- Pushes a toy boxer's shoulder lever when water enters the arm's cylinder.
- Datum: the floor of the cylinder's bore. Bore 9 mm, mouth at 21.5 mm, flared there to 10 mm; the barrel is 11.6 mm outside.
- At rest the piston's face stands at 0.8 mm and must go no deeper. The lever's pin is then at 32.6 mm.
- Stroke: 11.1 mm. Pin: 3.75 mm.
- At full stroke a fixed 4 mm post meets the rod's end, with 5.55 mm between the centres of post and pin.
- A given seal, 4.5 mm long, grips a 5.2 mm head from 1.2 to 2.7 mm behind the piston's face, and a 3.6 mm neck.
- Load: up to 54 N of push.
- Yearly need: 100,000. Wet, lightly oiled.

Datum and stroke ask for a rod of 31.8 mm from piston face to pin that stays guided over 11.1 mm and stops itself at rest.

Three round lands do this. Two of 8.75 mm, ending 6 and 9.3 mm behind the face, guide the piston; at full stroke the second is still just inside the bore. The third, 10.6 mm across, is too wide for the flared mouth. It meets the rim at rest and keeps the last 0.8 mm of water under the piston.

Between them runs a blade of 5 × 3.2 mm. As a pin-ended strut it would buckle near 290 N, over five times the load. The eye is 7 mm across, so its 3.5 mm radius reaches the post with 0.05 mm to spare, and its 4 mm hole runs on the pin.

ABS, injection moulded and parted at mid-thickness, gives all of this without side cores. The lands' faces are coned so that they release.

The part in CadQuery (millimetres):

```python
"""Arm rod. y runs from the piston's face to the lever's pin; at rest the floor of the bore, the brief's datum, lies at y = -0.8."""

import math
import cadquery as cq

WALL = 1.5
GAP = 0.25                                # running play, on a diameter or end to end
BORE = 4
SMALL_BORE = 9
BARREL_WALL = 1.3
DEAD_WATER = 0.8                          # left under a piston at the end of its stroke
SEAL_LONG = 4.5
HEAD_FROM, HEAD_TO = 1.2, 2.7             # the piston head inside the seal
HEAD_D, NECK_D = 5.2, 3.6
PISTON_LONG = 6
ROD_HALF = 2
EYE_D = 7
ROD_PIN = (8, -5.5)
ARM_TRUNNION = (24, -1)
ARM_FLOOR = -16
ARM_MOUTH = 5.5
ARM_ROD = math.dist(ARM_TRUNNION, ROD_PIN) - ARM_FLOOR - DEAD_WATER


def spindle(rows):
    """A solid of revolution about y through rows of (distance along it, diameter)."""
    profile = [(0, rows[0][0]), *((d / 2, y) for y, d in rows), (0, rows[-1][0])]
    return cq.Workplane("XY").polyline(profile).close().revolve(360, (0, 0, 0), (0, 1, 0))


def outside(bore):
    return bore + 2 * BARREL_WALL


def piston_head(end):
    return spindle([(HEAD_FROM, HEAD_D - 0.6), (HEAD_FROM + 0.3, HEAD_D), (HEAD_TO, HEAD_D), (HEAD_TO, NECK_D), (end, NECK_D)])


def land(y, d, long=WALL):
    """A round land on a rod; its faces are coned for draft."""
    return spindle([(y, 3), (y + 0.15, d), (y + long - 0.15, d), (y + long, 3)])


long = ARM_ROD
high = 5
lands = [
    (SEAL_LONG, SMALL_BORE - GAP),        # the land behind the piston head
    (7.8, SMALL_BORE - GAP),
    (ARM_MOUTH - ARM_FLOOR - DEAD_WATER - 0.1, outside(SMALL_BORE) - 1),
]
start = PISTON_LONG - 0.5

rod = (
    cq.Workplane("YZ")
    .moveTo((start + long) / 2, 0)
    .rect(long - start, high)
    .extrude(ROD_HALF - 0.4, both=True)
)
eye = cq.Workplane("YZ").moveTo(long, 0).circle(EYE_D / 2).extrude(ROD_HALF, both=True)
hole = cq.Workplane("YZ").moveTo(long, 0).circle(BORE / 2).extrude(ROD_HALF, both=True)

result = rod.union(eye).union(piston_head(SEAL_LONG + 0.5))
for y, d in lands:
    result = result.union(land(y, d))
result = result.cut(hole)
```
